Fixed plate of a camera alignment stage. Datum: plate centre, top face; millimetres.

- Host: four M6 cap screws from above, 157 square, heads sunk.
- View: 70 square.
- Four slide modules, one at (57.5, −57.5), the rest turned by 90°. Foot 40 × 18.2, R3, let in 3. M4 screws from below at x 43.5 and 67.5; 3 mm dowels at x 57.5 and 74.
- Three drive brackets (turned 0, 180, 270°): M4 from below at (12, −57.5), (26, −57.5); dowels (6, −63), (25, −52).
- Three sensor boards, same turns: 32 × 16.5 × 1.6, at the edge, centred on x 54.8, tops 0.9 below datum. M1.6 at (48.5, −78.7), (64.5, −78.7). Their plugs draw out toward (37.5, −73.1).
- M2 threads: (44 and 65, ±18.5), (24.5, −45.2), (−24.5, 45.2), (−32.5, −45.2), (32, 45.2).
- Each drive pushes 335 N. Flat underside.
- 200 a year.

The plate has to stay flat under four precision slides, so it is milled from stress-relieved 12 mm 6061-T6 plate, 0.5 mm off each face. The module seats and dowel holes come last, with the plate screwed down as in use. It is then anodised with the dowel holes plugged, because the coating would tighten their press fit.

The thickness adds up at the module feet: a 3 mm pocket, 3 mm under the M4 heads and a 5 mm counterbore make 11 mm. The pockets have 0.2 mm play all round, because the pressed dowels locate the feet. The M6 heads sink 7 mm and leave 4 mm beneath them.

170 mm square puts 6.5 mm between the M6 centres and the edge. The sensor boards lie in 2.5 mm recesses open to that edge, so they slide out sideways. A 1 mm deep way beside each lets its plug draw out. Two further M2 holes lie near one edge.

The part in FreeCAD (millimetres):

```python
"""Base. z = 0 is the underside; the brief's datum, the top face, is at z = 11."""

import FreeCAD as App
import Part
from FreeCAD import Vector

PITCH = {1.6: 0.35, 2: 0.4, 2.5: 0.45, 3: 0.5, 4: 0.7, 5: 0.8}
CLEAR = {1.6: 1.8, 2: 2.4, 3: 3.4, 4: 4.5, 6: 6.6}
COUNTERBORE = {2: 4.4, 3: 6.2, 4: 8, 6: 11}
RUN_OUT = 2  # pitches of drilled hole under a blind thread
LEAD_IN = 0.3
PRESS = 0.02  # off the diameter of a pin's seat
DOWEL = 3
DOWEL_IN = 4
BASE, BASE_T = 170, 11
PLATE_R = 5
APERTURE = 70
APERTURE_R = 2
BOLT_SQUARE, BOLT_SINK = 157, 7  # M6 cap screws of the host machine
FOOT_SINK = 5  # M4 heads under the base
SPARE_BASE_HOLES = [(80.5, -24.5), (80.5, -6)]
SMALL_TAP = 4.5  # depth of the M2 threads
PIVOT = 57.5
TURNS = {"X1": 0, "X2": 180, "Y": 270, "idle": 90}  # the pinwheel
DRIVEN = ["X1", "X2", "Y"]
BLOCK = 40
RAIL_W = 5.6
RIB_W = 7
FOOT_W, FOOT_R, FOOT_DEPTH, FOOT_PLAY = RIB_W + 2 * RAIL_W, 3, 3, 0.2  # let into the base
FOOT_SCREWS, FOOT_DOWELS = [(-14, 0), (10, 0)], [(0, 0), (16.5, 0)]  # it goes on one way round only
MOTOR_X = 1  # x of the drive bracket's own origin
BRACKET_SCREWS = [(11, 0), (25, 0)]
BRACKET_DOWELS = [(5, -5.5), (24, 5.5)]
STRIP_L, STRIP_W, STRIP_X, STRIP_R, STRIP_PLAY, STRIP_RECESS = 32, 16.5, -2.7, 3, 0.3, 2.5
STRIP_SCREWS = [(-9, -21.2), (7, -21.2)]
STRIP_TAP = 3.5
STRIP_SOCKET_AT = (-14.4, -15.6)
PLUG_WAY, PLUG_WAY_X, PLUG_WAY_DEPTH = (9, 7.4, 1.7), -20, 1  # for the plug of a sensor board
BOARD_X = 54.5
BOARD_SCREWS = [(-10.5, -18.5), (10.5, -18.5), (10.5, 18.5), (-10.5, 18.5)]
CLIP_Y = 45.2
CLIP_SCREWS = [(24.5, -CLIP_Y), (-24.5, CLIP_Y), (-32.5, -CLIP_Y), (32, CLIP_Y)]
UP, DOWN = Vector(0, 0, 1), Vector(0, 0, -1)


def level(z, points):
    """Places at one height."""
    return [Vector(x, y, z) for x, y in points]


def square_pattern(side):
    """Corners and mid-sides of a square, in order round it."""
    return [(i * side / 2, j * side / 2) for i, j in ((-1, -1), (0, -1), (1, -1), (1, 0), (1, 1), (0, 1), (-1, 1), (-1, 0))]


def turned(axis, x, y):
    """A point of the X1 corner, carried round the pinwheel to another."""
    p = App.Rotation(UP, TURNS[axis]).multVec(Vector(x, y, 0))
    return p.x, p.y


def pinwheel(points, x0=PIVOT, axes=TURNS):
    """Points of a module (or, from MOTOR_X, of a drive) on the plates."""
    return [turned(a, x0 + x, y - PIVOT) for a in axes for x, y in points]


def rounded_block(length, width, r, z, height):
    """A block centred on the z axis, with its upright edges rounded."""
    block = Part.makeBox(length, width, height, Vector(-length / 2, -width / 2, z))
    return block.makeFillet(r, [e for e in block.Edges if e.BoundBox.ZLength > height / 2])


def round_the_base(shape, x, y, axes=TURNS):
    """Copies of a shape at a point of the X1 corner and of the others."""
    placed = shape.translated(Vector(x, y, 0))
    return [placed.rotated(Vector(0, 0, 0), UP, TURNS[a]) for a in axes]


def drilled(places, d, depth, way=DOWN):
    return [Part.makeCylinder(d / 2, depth, p, way) for p in places]


def seat(places, d, depth, lead=LEAD_IN):
    """A bore with a lead-in chamfer."""
    return drilled(places, d, depth) + [Part.makeCone(d / 2 + lead, d / 2, lead, p, DOWN) for p in places]


def pin_seat(places, d, depth):
    """A reamed press fit with a flat floor, on which the pin is pressed home."""
    return seat(places, d - PRESS, depth)


def tapped(places, d, depth):
    """A blind thread and the drilled hole under it."""
    return drilled(places, d, depth) + drilled(places, d - PITCH[d], depth + RUN_OUT * PITCH[d])


BASE_BOLTS = square_pattern(BOLT_SQUARE)[::2]
BASE_SCREWS = pinwheel(FOOT_SCREWS) + pinwheel(BRACKET_SCREWS, MOTOR_X, DRIVEN)
FOOT_DOWEL_HOLES = pinwheel(FOOT_DOWELS)
BRACKET_DOWEL_HOLES = pinwheel(BRACKET_DOWELS, MOTOR_X, DRIVEN)
BASE_M2 = [(BOARD_X + x, y) for x, y in BOARD_SCREWS] + SPARE_BASE_HOLES + CLIP_SCREWS
BASE_M1_6 = pinwheel(STRIP_SCREWS, axes=DRIVEN)

base = rounded_block(BASE, BASE, PLATE_R, 0, BASE_T)
base = base.cut(rounded_block(APERTURE, APERTURE, APERTURE_R, 0, BASE_T))

# pockets for the lower blocks
pocket = rounded_block(BLOCK + 2 * FOOT_PLAY, FOOT_W + 2 * FOOT_PLAY, FOOT_R + FOOT_PLAY, BASE_T - FOOT_DEPTH, FOOT_DEPTH)
base = base.cut(round_the_base(pocket, PIVOT, -PIVOT))

# recesses for the sensor strips, open to the edge
recess = rounded_block(
    STRIP_L + 2 * STRIP_PLAY, 2 * (STRIP_W + STRIP_PLAY), STRIP_R + STRIP_PLAY, BASE_T - STRIP_RECESS, STRIP_RECESS
)
base = base.cut(round_the_base(recess, PIVOT + STRIP_X, -BASE / 2, DRIVEN))
plug_way = rounded_block(*PLUG_WAY, BASE_T - PLUG_WAY_DEPTH, PLUG_WAY_DEPTH)
base = base.cut(round_the_base(plug_way, PIVOT + PLUG_WAY_X, STRIP_SOCKET_AT[1] - PIVOT, DRIVEN))

bolts = level(BASE_T, BASE_BOLTS)
base = base.cut(drilled(bolts, CLEAR[6], BASE_T))
base = base.cut(drilled(bolts, COUNTERBORE[6], BOLT_SINK))
base = base.cut(pin_seat(level(BASE_T, BRACKET_DOWEL_HOLES), DOWEL, DOWEL_IN))
base = base.cut(tapped(level(BASE_T, BASE_M2), 2, SMALL_TAP))
base = base.cut(tapped(level(BASE_T - STRIP_RECESS, BASE_M1_6), 1.6, STRIP_TAP))
base = base.cut(pin_seat(level(BASE_T - FOOT_DEPTH, FOOT_DOWEL_HOLES), DOWEL, DOWEL_IN))
screws = level(0, BASE_SCREWS)
base = base.cut(drilled(screws, CLEAR[4], BASE_T, UP))
base = base.cut(drilled(screws, COUNTERBORE[4], FOOT_SINK, UP))

result = base.removeSplitter()
Part.show(result)
```
